This part hangs inside a drone's water tank and guides the rod that lifts the drain valve. It also holds the upper end of the valve's spring.

Datum: the rod's axis at the lid's underside, z up. Two countersunk M3 screws come down through the lid at (13, ±7), into locknuts under this part. The rod is flat, 7 mm along x and 2 mm along y, and rises 9.5 mm. At z = -19, when shut, an arm on it branches off toward -x and goes up through the lid. The servo pulls on that arm with up to 8.3 N, 14.5 mm to the side of the axis. The rod's +x edge reaches z = -12 when shut.

The spring is 10 mm outside and 8.6 inside, and its upper end must sit at z = -123.9. A baffle's face is at y = -16. The rod goes in from one end, and everything lifts out with the lid. Fresh water; five a year.

The pull is off the axis, so the rod wants to tilt with 8.3 x 14.5 = 120 N mm. I guide it at two places far apart: a 12 mm tube from z = -123.9 to -22 takes this with about 1.2 N at each end. The tube's top stays 3 mm below the rod's arm.

The ends have slots of 7.3 x 2.3 mm, 0.3 mm larger than the rod. Between them a 9 mm bore keeps the rod from rubbing. The lower end is the spring's seat.

The arm leaves toward -x, so the tube hangs from the other side, by a 4 mm web and a 3 mm flange with the two screw holes. Both start at x = 4.5 and clear the rising rod by 1 mm.

It is printed in PA12, because the hollow with narrow ends can't be drilled. Two pairs of side slots, 14 x 4 mm, let out the powder, and later the water.

CAD program (build123d, mm):

```python
"""Rod guide. A tube that hangs from the lid, with a slot for the rod at each end; the spring bears on its foot.
Here z = 0 is the underside of the tank's floor, 165 mm below the lid's underside."""

from build123d import *

CLEAR_M3 = 3.4
LEAD_IN = 0.5
SLIP = 0.3  # play in a printed socket, on the diameter
DECK_T = 3
TUB_H = 165
TUB_WALL = 2
SUMP_DEPTH = 4
FLANGE_T = 1.2
CREST_H = 2
GASKET_T = 0.8
DISC_HUB = (11, 7, 15)
SEAL_T = 3
SEAL_SQUEEZE = 0.9
SPRING_L = 22
ROD_W = 7
ROD_T = 2
GUIDE_D, GUIDE_TOP, GUIDE_SCREWS = 12, 143, [(13, -7), (13, 7)]
SEAT_Z = TUB_WALL - SUMP_DEPTH + GASKET_T  # the underside of the seat's flange
CREST_Z = SEAT_Z + FLANGE_T + CREST_H
DISC_Z = CREST_Z - SEAL_SQUEEZE + SEAL_T
GUIDE_Z = DISC_Z + DISC_HUB[2] + SPRING_L
UP = (Align.CENTER, Align.CENTER, Align.MIN)
CUT = Mode.SUBTRACT


def outline(points, plane=Plane.XZ):
    """A closed polygon as a sketch on a plane."""
    with BuildSketch(plane) as sketch:
        with BuildLine():
            Polyline(*points, close=True)
        make_face()
    return sketch.sketch


def turned(points):
    """The solid of a profile of (radius, z)."""
    with BuildPart() as part:
        revolve(outline(points), Axis.Z)
    return part.part


reach = GUIDE_SCREWS[0][0]
with BuildPart() as part:
    with Locations((0, 0, GUIDE_Z)):
        Cylinder(GUIDE_D / 2, GUIDE_TOP - GUIDE_Z, align=UP)
    extrude(outline([(GUIDE_D / 2 - 1.5, GUIDE_TOP - 30), (reach + 8, TUB_H - 10), (reach + 8, TUB_H), (GUIDE_D / 2 - 1.5, TUB_H)]), 2, both=True)
    with BuildSketch(Plane.XY.offset(TUB_H)):
        with Locations((GUIDE_D / 2 - 1.5, 0)):
            RectangleRounded(reach + 4, 2 * GUIDE_SCREWS[1][1] + 9, 3, align=(Align.MIN, Align.CENTER))
        with Locations(*GUIDE_SCREWS):
            Circle(CLEAR_M3 / 2, mode=CUT)
    extrude(amount=-DECK_T)
    Box(ROD_W + SLIP, ROD_T + SLIP, TUB_H, align=UP, mode=CUT)
    bore = GUIDE_D / 2 - 1.5
    add(turned([(0, GUIDE_Z + 3), (bore, GUIDE_Z + 8), (bore, GUIDE_TOP - 6), (0, GUIDE_TOP - 6)]), mode=CUT)
    chamfer(part.faces().filter_by(Plane.XY).filter_by_position(Axis.Z, GUIDE_TOP - 1, GUIDE_TOP + 1)[0].inner_wires()[0].edges(), LEAD_IN)
    with BuildSketch(Plane.XZ):  # they let powder and water out
        with Locations((0, GUIDE_Z + 14), (0, GUIDE_TOP - 36)):
            SlotOverall(14, 4, rotation=90)
    extrude(amount=GUIDE_D, both=True, mode=CUT)

result = part.part
```
